Please design the knob that focuses a bench stereo microscope. One sits at each end of the shaft, which makes 20,000 a year.

A turn moves the head 22 mm. At 40x the depth of field is only 0.24 mm, and there is no fine drive. Turning takes up to 271 N mm, and the force at the rim may not exceed 20 N.

Datum: the knob's inner face, square to the shaft. A knurled brass hub, 10 mm in diameter and 5.5 mm long, starts there and turns with the shaft. The shaft ends level with the hub and has an M2.5 thread for a pan-head screw, whose head is 5 mm wide and 2.1 mm high. A 13.5 mm brake collar stands 0.4 mm from the inner face, and its nylon washer rubs on the hub. An aluminium disc, 27.5 x 0.5 mm, is glued on to hide the screw. Hands are dry; the room is heated.

Force and fine control set the diameter. At 20 N the 271 N mm need a radius of at least 13.6 mm. I chose 35 mm across, which takes 271 / 17.5 = 15.5 N. The depth of field is 0.24 / 22 of a turn, or 4 degrees, and that is 1.2 mm at this rim. Fingers can set it without a fine drive.

The knob is moulded in ABS, with 48 ribs, 0.5 mm deep, for grip. A solid disc 10.5 mm thick would sink and cool slowly, so it is hollow from the inner face. Rim and web are about 2.2 mm thick, and the wall around the hub is 2.5 mm. Radii of 1.2 mm join them. The rim's outer corner stays thicker and may sink slightly.

The hub's knurl bites into a slightly tapered seat, 5.5 mm deep. A 2 mm floor above it takes the screw, whose head lies in a 10 mm recess. The disc covers that recess and ends flush.

The part in CadQuery (millimetres):

```python
"""Focus knob."""

import math

import cadquery as cq

CLEAR = {2: 2.4, 2.5: 2.9, 3: 3.4, 4: 4.5}
KNOB_D = 35
KNOB_W = 10.5
KNOB_RIBS = 48
KNOB_HUB = 5.5
KNOB_CAP = 27.5
CAP_T = 0.5
HUB_D = 10
KNOB_FILLET = 1.2


def flutes(d, count, depth):
    """A straight-ribbed outline."""
    points = []
    for k in range(3 * count):
        r = d / 2 - depth * (k % 3 == 2)
        a = (k // 3 + (-0.15, 0.15, 0.5)[k % 3]) * 2 * math.pi / count
        points.append((r * math.cos(a), r * math.sin(a)))
    return points


def turned(*points):
    """A profile in XZ, revolved about Z."""
    return cq.Workplane("XZ").polyline(points).close().revolve(360, (0, 0, 0), (0, 1, 0))


rim = turned((KNOB_D / 2 - 1.6, KNOB_W), (KNOB_D / 2, KNOB_W - 1.6), (KNOB_D / 2, KNOB_W))

# where rim and boss meet the web
hollow = (
    turned((7.5, 0), (KNOB_D / 2 - 2.2, 0), (KNOB_D / 2 - 2.4, KNOB_W - 2.7), (7.7, KNOB_W - 2.7))
    .faces(">Z").edges().fillet(KNOB_FILLET)
)
recess = (
    turned(
        (0, KNOB_HUB + 2),
        (5, KNOB_HUB + 2),
        (5.1, KNOB_W - CAP_T),
        (KNOB_CAP / 2 + 0.1, KNOB_W - CAP_T),
        (KNOB_CAP / 2 + 0.1, KNOB_W),
        (0, KNOB_W),
    )
    .faces("<Z").edges().fillet(KNOB_FILLET)
)

# the hub's knurl bites into this seat
seat = turned((0, 0), (HUB_D / 2 - 0.01, 0), (HUB_D / 2 - 0.062, KNOB_HUB), (0, KNOB_HUB))

screw = cq.Workplane("XY").circle(CLEAR[2.5] / 2).extrude(KNOB_W)

knob = (
    cq.Workplane("XY")
    .polyline(flutes(KNOB_D, KNOB_RIBS, 0.5)).close()
    .workplane(offset=KNOB_W)
    .polyline(flutes(KNOB_D - 0.5, KNOB_RIBS, 0.5)).close()
    .loft()
    .cut(rim)
    .cut(hollow)
    .cut(recess)
    .cut(seat)
    .cut(screw)
)

result = knob
```
